Design the driven pulley of a robot's wrist-bending axis. It sits on a reducer's input shaft. Levels count outward from the shaft's shoulder.

- Shaft: 14 mm across, 18 mm long. Its key is 5 mm wide and 14 mm long, with round ends, and stands 2 mm proud. M5 thread in the end.
- An end screw with a 52 mm disc will press the pulley against the shoulder, which is 20 mm across.
- Belt: HTD 5M, 10 mm wide, at 7.75 to 17.75 mm. The 30-tooth motor pulley guides it sideways.
- The pulley turns at two thirds of the motor's speed.
- Torque 1.9 N m, with peaks of 5.7.
- The reducer's screw heads stand 3 mm above the shoulder, on a 98 mm circle.
- Low inertia helps, as the axis reverses all the time.
- Yearly need: 300.

Two thirds of the speed from 30 teeth means 45, with a tip diameter of 70.5 mm. The toothed rim is 11.5 mm wide for the 10 mm belt. It needs no flanges, since the motor's pulley guides the belt.

The belt's plane lies well above the shoulder, so a 30 mm hub, 7 mm long, carries the rim out to it. The belt then passes nearly 5 mm over the reducer's screw heads, and the slim hub saves inertia.

The pulley is 18.5 mm long on an 18 mm shaft. That half millimetre makes the end disc press on the pulley and not on the shaft.

Aluminium 6061-T6 keeps it light. At peak torque the key pushes with 5.7 / 0.007 = 814 N on about 18 mm², or 45 MPa, so a steel hub isn't needed. It is turned, then the grooves are milled and the keyway broached. Anodising hardens the teeth against wear; the bore is masked.

The part in CadQuery (millimetres):

```python
"""J5 pulley. The shoulder of its shaft is at z = 12, and z counts outward."""

import math
import cadquery as cq

LEAD = 0.5  # lead-in chamfer of seats and spigots
MIDDLE = (0, 0)


def polar(radius, angle, centre=MIDDLE):
    return centre[0] + radius * math.cos(math.radians(angle)), centre[1] + radius * math.sin(math.radians(angle))


SHAFT_D, SHAFT_END = 14, 30
KEY = 5


def keyway_top(d, key):
    return d / 2 + 0.4 * key + 0.3


HUB_FROM, HUB_D = 12, 30
HUB_END = SHAFT_END + 0.5  # hubs stand proud of the shaft, so that the end screw clamps them
BELT_PITCH = 5
TOOTH_WIDTH = 11.5
GROOVE_DEPTH, GROOVE_ROOT, GROOVE_TIP, GROOVE_FLARE = 2.16, 1.56, 0.48, 7  # the 5M groove: depth, root and tip radius, angle of each flank
J5_TEETH = 45
TEETH_FROM = HUB_END - TOOTH_WIDTH  # pulleys are drawn in the small servo's coordinates


def tip_d(teeth):
    return round(teeth * BELT_PITCH / math.pi - 1.14, 2)


def blank(teeth):
    """The turned piece, with a lead-in on each end of the outside and the bore."""
    hub, tip, bore = HUB_D / 2, tip_d(teeth) / 2, SHAFT_D / 2
    return (
        cq.Workplane("XZ")
        .polyline([
            (hub - LEAD, HUB_FROM),
            (hub, HUB_FROM + LEAD),
            (hub, TEETH_FROM),
            (tip, TEETH_FROM),
            (tip, HUB_END - LEAD),
            (tip - LEAD, HUB_END),
            (bore + LEAD, HUB_END),
            (bore, HUB_END - LEAD),
            (bore, HUB_FROM + LEAD),
            (bore + LEAD, HUB_FROM),
        ])
        .close()
        .revolve(360, (0, 0, 0), (0, 1, 0))
    )


def groove_side(teeth):
    """The +y side of the groove on +x: the root arc's centre, both ends of the flank, the tip arc's centre and its end."""
    r = tip_d(teeth) / 2
    root = (r - GROOVE_DEPTH + GROOVE_ROOT, 0)
    along, across = polar(root[0], GROOVE_FLARE)
    flank = math.sqrt((r - GROOVE_TIP) ** 2 - (GROOVE_ROOT + GROOVE_TIP - across) ** 2) - along
    low = polar(GROOVE_ROOT, 90 + GROOVE_FLARE, root)
    high = polar(flank, GROOVE_FLARE, low)
    tip = polar(GROOVE_TIP, 90 + GROOVE_FLARE, high)
    return root, low, high, tip, polar(GROOVE_TIP, -GROOVE_FLARE, tip)


def grooves(teeth):
    root, low, high, tip, crest = groove_side(teeth)
    run_out = polar(0.4, 90 - GROOVE_FLARE, crest)
    tip_middle = polar(GROOVE_TIP, -45, tip)

    def across(point):
        return point[0], -point[1]

    groove = (
        cq.Workplane("XY", origin=(0, 0, TEETH_FROM))
        .moveTo(*low)
        .lineTo(*high)
        .threePointArc(tip_middle, crest)
        .lineTo(*run_out)
        .lineTo(run_out[0] + 2, 0)
        .lineTo(*across(run_out))
        .lineTo(*across(crest))
        .threePointArc(across(tip_middle), across(high))
        .lineTo(*across(low))
        .threePointArc((root[0] - GROOVE_ROOT, 0), low)
        .close()
        .extrude(TOOTH_WIDTH)
        .val()
    )
    return cq.Workplane("XY").polarArray(0, 0, 360, teeth).eachpoint(lambda place: groove.moved(place))


keyway = cq.Workplane("XY").box(keyway_top(SHAFT_D, KEY), KEY, HUB_END, centered=(False, True, False))

result = blank(J5_TEETH).cut(grooves(J5_TEETH)).cut(keyway)
```
